- Front frame of a wafer grinder's control box. The door's seal presses on it and the door's latch hooks behind it.
- Datum: middle of the box's lower front edge; x across, z up.
- Box shell behind it: 766 mm wide, 909 mm high, top corners rounded to 4 mm outside.
- Door seal: a band 8 mm wide, its outer edge 6 mm inside the box's outline all round.
- Latch: axis at x -348, z 799. Its cam is 16 mm wide, reaches 28 mm toward the near side wall and bears 2 mm behind the seal's plane. Turned open, the cam must pass out through the opening with the door.
- Door: hinged at x 386, in the seal's plane. The magnet of its safety switch, at z 647 to 691, reaches x -359 and 40 mm behind that plane, and must pass out through the opening too.
- A wired control plate, 690 × 810 mm, goes in from the front.
- Indoors, with splashes of water possible at the door.
- 25 a year.

The seal, the latch, the door switch's magnet and the control plate set the width of this frame between them.

- **Width:** 21 mm all round. The seal's band lies 6 to 14 mm from the edge, so 7 mm of flat remains inside it. The cam tip reaches x -376 and the rim's inner edge is at -362, which gives 14 mm of catch. Turned open, the cam clears that edge by 6 mm. The switch's magnet comes closer: its rear corner is 746.1 mm from the hinge and swings out to x -360.1, 1.9 mm from the edge. A rim wider than 22.9 mm would stop the door from opening.
- **Opening:** 724 × 867 mm, which passes the 690 mm plate with 17 mm a side.
- **Thickness:** 2 mm, the distance from the seal's plane to the cam's.
- **Making:** laser-cut in one piece from DC01 sheet, so no corner joint crosses the seal's track. It is welded to the front edges of the shell and painted afterwards. Its outer corners have the shell's 4 mm radius.

CAD program (OpenSCAD, mm):

```openscad
// Box rim, drawn flat: y here is the brief's z, and the face under the seal is at z = 0.

$fn = 96;

SHEET = 2;  // thickness
RIGHT = 383;
DOOR_Z = [31, 955];
BOX_TOP = 940;

height = BOX_TOP - DOOR_Z[0];
rim = 21;
eps = 0.01;

// A rectangle with rounded corners, centred on x, from y = 0 up.
module rectangle(width, depth, radius) {
    translate([-width / 2, 0])
        offset(r = radius) offset(delta = -radius)
            square([width, depth]);
}

difference() {
    translate([0, 0, -SHEET])
        linear_extrude(SHEET)
            rectangle(2 * RIGHT, height, 4);
    translate([0, rim, -SHEET - eps])
        linear_extrude(SHEET + 2 * eps)
            rectangle(2 * (RIGHT - rim), height - 2 * rim, 6);
}
```
